This is the iron of an induction motor's rotor, built into a milling spindle. It carries the flux and holds the copper cage.

- Delivers 48 Nm to the shaft; runs at up to 14,000 rpm.
- Shaft seat: ground to 58.06 mm, about 200 mm long, ending at a shoulder 64 mm across.
- Stator: bore 90 mm, 200 mm long, 36 slots, starting level with that shoulder. An air gap of 0.3 to 0.6 mm is wanted.
- Cage: 26 round copper bars, 5.5 mm across, on an 81 mm circle. They run the full length and are brazed to a ring at each end, then potted in resin.
- Dry inside, but warm from the motor's losses.
- 300 rotors a year.

At 14,000 rpm, 36 stator slots pass each point of the rotor 36 × 233 = 8,400 times a second. That ripple would drive eddy currents through solid iron, so the core is a stack of 0.35 mm electrical steel sheets. 200/0.35 = 571 sheets per rotor make about 171,000 a year, which suits stamping.

The outside is 89.2 mm, for an air gap of 0.4 mm. It and the bore are ground after the cage is brazed.

The bore is 58.00 mm and shrinks onto the seat with 0.06 mm of interference. Torque asks only about 48,000/(2π × 29² × 200) = 0.05 N/mm² of friction there.

The bar holes are 5.6 mm, which leaves room for resin. A 1.2 mm slit opens each one outward, because closed iron over the bars would carry leakage flux. It is far narrower than the bar, which therefore can't fly out.

The part in CadQuery (millimetres):

```python
"""Rotor core. Slits over the bars keep the leakage flux low."""

import cadquery as cq

CORE_L = 200
STATOR_BORE_R = 45
AIR_GAP = 0.4
ROTOR_BORE_R = 29
BARS = 26
BAR_D = 5.5
BAR_R = 40.5
BAR_SLIT = 1.2
stock = 0

core = (
    cq.Workplane("XY")
    .circle(STATOR_BORE_R - AIR_GAP + stock)
    .circle(ROTOR_BORE_R - stock)
    .extrude(CORE_L)
)

bars = (
    cq.Workplane("XY")
    .polarArray(BAR_R, 0, 360, BARS)
    .circle(BAR_D / 2 + 0.05)
    .extrude(CORE_L)
)

slits = (
    cq.Workplane("XY")
    .polarArray(BAR_R + BAR_D / 2, 0, 360, BARS)
    .rect(BAR_D, BAR_SLIT)
    .extrude(CORE_L)
)

result = core.cut(bars).cut(slits)
```
